The motor of a small surface drone hangs under a 4 mm HDPE hull from six M6 rivet nuts. Polyethylene creeps, so something inside the hull must take their pull. That is your part.

Datum: the middle of the nut pattern on the hull's inner floor, x aft.
- Rivet nuts, A4 stainless steel: 9 mm bodies at x -59, 0 and 59, y ±28. They swell to 12 mm on the far side as they are set.
- A 34 mm opening in the hull at x -30, y 0, through which the motor's leads pass, must stay clear.
- Flat floor: 74.7 mm wide, free from x -76 to x 74.
- The way in is a round hatch of 150 mm.

The propeller pushes with 140 N, 147 mm below the hull. Salt water may reach the part. 300 a year.

The thrust's moment is 140 N x 147 mm = 20.6 N m. Between the outer rows, 118 mm apart, that is 174 N, or 87 N a nut. The load is small, but it stays on for the whole run, and plastic would give way under it slowly. One plate under all six nuts spreads it and gives them metal to swell against.

I use 3 mm 5052-H32 sheet, which by itself stands salt water and is light. The nuts are stainless steel, though, and where salt water wets both metals, the aluminium round the nuts corrodes. The plate is large against the nuts, which keeps this slow, but the nuts' bodies and the rims of their holes must be coated with barrier paste before the nuts are set. It measures 136 x 72 mm, so it lies on the flat floor without riding up the rounded sides and goes through the hatch. The corners have a 10 mm radius.

The nut holes are 9.1 mm, close round the bodies, so that the 12 mm swelling bears on metal all round. At least 3.2 mm of sheet remains outside each hole. The 34 mm opening repeats the hull's. The plate is laser-cut and then tumbled, so that its edges don't bite into the polyethylene.

The model, in build123d:

```python
"""Backing plate. Lies inside the hull; the mount's rivet nuts are set through it, so that they pull on it and not on the plastic"""

from build123d import *

PLATE_X = 400
PLATE_HOLES = [(x, y) for x in (-59, 0, 59) for y in (-28, 28)]
BACKING = (136, 72, 10)
BACKING_T = 3
STRUT_X = 370
STRUT_OPENING_D = 34
RIVET_NUT = {4: (6, 9, 21), 6: (9, 15, 25)}

with BuildPart() as p:
    with BuildSketch():
        RectangleRounded(*BACKING)
    extrude(amount=BACKING_T)
    with Locations(*PLATE_HOLES):
        Hole(RIVET_NUT[6][0] / 2 + 0.05)
    with Locations((STRUT_X - PLATE_X, 0)):
        Hole(STRUT_OPENING_D / 2)

result = p.part
```
